A floor-cleaning robot needs weight over its front caster, or the caster lifts when the tank and bin behind it are full; three equal weights lie on top of each other there, each at least 35 g, which makes 900,000 a year. Measured from the caster's upright axis, they rest on a flat seat round a socket 9.2 mm across and 7.5 mm high, which should locate them, and two posts for 2.9 mm screws stand 19 mm behind the axis and 21 mm to each side. Neighbours leave room from 6 mm ahead of the axis to 25 mm behind it, 34 mm to the right and 29 mm to the left, where a motor's lead passes, and 12 mm above the seat for the whole stack with its screw heads, indoors and sometimes damp.

The room is flat and small, so the weight should be dense and cheap to form: steel, blanked from galvanised strip, which needs no further coating indoors. The sheet is 3 mm thick. Three plates make 9 mm, and with 2.4 mm screw heads the stack stays under the 12 mm limit. The 3.2 mm screw holes are still wider than the sheet is thick, so a progressive die can pierce them.

The outline is 60 by 30 mm and reaches 33 mm to the right but only 27 mm to the left, where there is less room. A notch 10 mm wide, open to the front, slides round the socket with 0.4 mm of play on each side and locates the plate before the screws go in. Its mouth has 2 mm radii and its inner corners 3 mm, which spares the punch. About 1673 mm² × 3 mm × 7.85 g/cm³ gives 39 g a plate, or 118 g for the stack.

The model, in build123d:

```python
"""Ballast plate. A stack of these keeps the caster on the floor with a full tank and bin and raised mops; the stem's socket locates it by its notch.
The origin lies 132 mm behind the caster's axis, level with the plate's underside; the front is -y and the left is +x."""

from build123d import *

def both(*points):
    return [(s * x, y) for s in SIDES for x, y in points]


SIDES, O = (1, -1), (0, 0)  # left, right
DRAFT = 0.6
BIG, SMALL = 2.9, 2.2  # thread-forming screws, ISO 7049
CLEAR = {BIG: 3.2, SMALL: 2.5}
CASTER = (0, -132)
STEM_D = 5
BALLAST_X = (-33, 27)
BALLAST_Y = (-137.5, -107.5)
BALLAST_T = 3
BALLAST_SCREWS = both((21, -113))


def disc(r, at=O):
    return Sketch([Face(Wire.make_circle(r, Plane((*at, 0))))])


def discs(r, places):
    return Sketch([disc(r, at).face() for at in places])


def outline(*corners):
    """A polygon; a third number rounds that corner."""
    if sum(a[0] * b[1] - a[1] * b[0] for a, b in zip(corners, corners[1:] + corners[:1])) < 0:
        corners = corners[::-1]
    face = Face(Wire.make_polygon([(c[0], c[1], 0) for c in corners]))
    for c in corners:
        if len(c) > 2 and c[2]:
            face = face.fillet_2d(c[2], [face.vertices().sort_by_distance((c[0], c[1], 0))[0]])
    return Sketch([face])


def prism(sketch, z0, z1, lean=DRAFT, on=Plane.XY):
    """The sketch, true at z0, drawn to z1 with its sides leaning in."""
    solids = extrude(Pos(0, 0, z0) * sketch, abs(z1 - z0), dir=(0, 0, z1 - z0), clean=False, mode=Mode.PRIVATE).solids()
    if lean:
        neutral = Plane((0, 0, z0), z_dir=(0, 0, z1 - z0))
        solids = [s.draft([f for f in s.faces() if abs(f.normal_at().Z) < 0.5], neutral, lean) for s in solids]
    return Part([on * s for s in solids])


def plate(sketch, z0, z1, on=Plane.XY):
    add(prism(sketch, z0, z1, 0, on))


def pocket(sketch, mouth, floor, lean=DRAFT, on=Plane.XY):
    add(prism(sketch, mouth, floor, lean, on), mode=Mode.SUBTRACT)


def cut(sketch, z0, z1, on=Plane.XY):
    pocket(sketch, z0, z1, 0, on)


def holes(d, places, z0, z1, on=Plane.XY):
    cut(discs(d / 2, places), z0, z1, on)


(x0, x1), (y0, y1), half, end = BALLAST_X, BALLAST_Y, STEM_D, CASTER[1] + STEM_D
with BuildPart() as sheet:
    plate(outline((x0, y0, 3), (-half, y0, 2), (-half, end, 3), (half, end, 3), (half, y0, 2), (x1, y0, 3), (x1, y1, 3), (x0, y1, 3)), 0, BALLAST_T)
    holes(CLEAR[BIG], BALLAST_SCREWS, 0, BALLAST_T)

result = sheet.part
```
